Seal between the folded sheet lid and the open top of a camera housing, 150 needed each year.

- The gap between the lid and the housing's rim is held at 1.9 mm by metal stops at both ends. The lid is thin sheet and may be a few tenths out of flat.
- Space for the seal between the stops: 105 mm long. Across, the lid is flat for 42 mm, then its bends begin.
- Rim: 4 mm wide along the sides, 3.5 at the front, 2.5 at the rear. The opening inside it is 35.6 mm wide.
- The seal must stay on the lid when the lid is lifted off, and go back on with it.
- Dust and disinfectant mist outside, air of 5 to 30 °C. The lid's side screws are small, so the seal must yield easily.

Small screws and an uneven lid call for something soft and thick. Closed-cell foam, 3 mm thick, is squeezed to 1.9, or 37 %, so a few tenths of waviness still leave it tight.

It is self-adhesive and stays on the lid. At this number it is laser-cut from sheet as one closed frame without joints.

The outside is 41.6 × 104.4, which keeps it off the lid's bends and 0.3 clear of each stop. The opening is 31.6 × 95. The band is therefore about 5 mm wide and hangs 2 mm over the rim's inner edge along the sides. That makes it easy to handle and lets it sit slightly off without leaving the rim. The inner corners are rounded to 5.5.

CAD program (OpenSCAD, mm):

```openscad
// Cover gasket.

$fn = 96;

BOX_W = 46;
BOX_FRONT = -35;
BOX_REAR = 73;
COVER_T = 1;
BASE_W = BOX_W - 2 * COVER_T - 0.4;
BASE_WALL = 4;
BASE_LAND = 1.5;
BASE_R = 5.5;
ROOM_W = BASE_W - 2 * BASE_WALL;
SEAT_L = BOX_REAR - BOX_FRONT - 2 * BASE_LAND;
COVER_FOAM = 3;

module rounded_rectangle(w, l, r) {
    offset(r = r)
        square([w - 2 * r, l - 2 * r], center = true);
}

module gasket() {
    linear_extrude(height = COVER_FOAM)
        difference() {
            square([BOX_W - 4 * COVER_T - 0.4, SEAT_L - 0.6], center = true);
            rounded_rectangle(ROOM_W - 4, SEAT_L - 10, BASE_R);
        }
}

gasket();
```
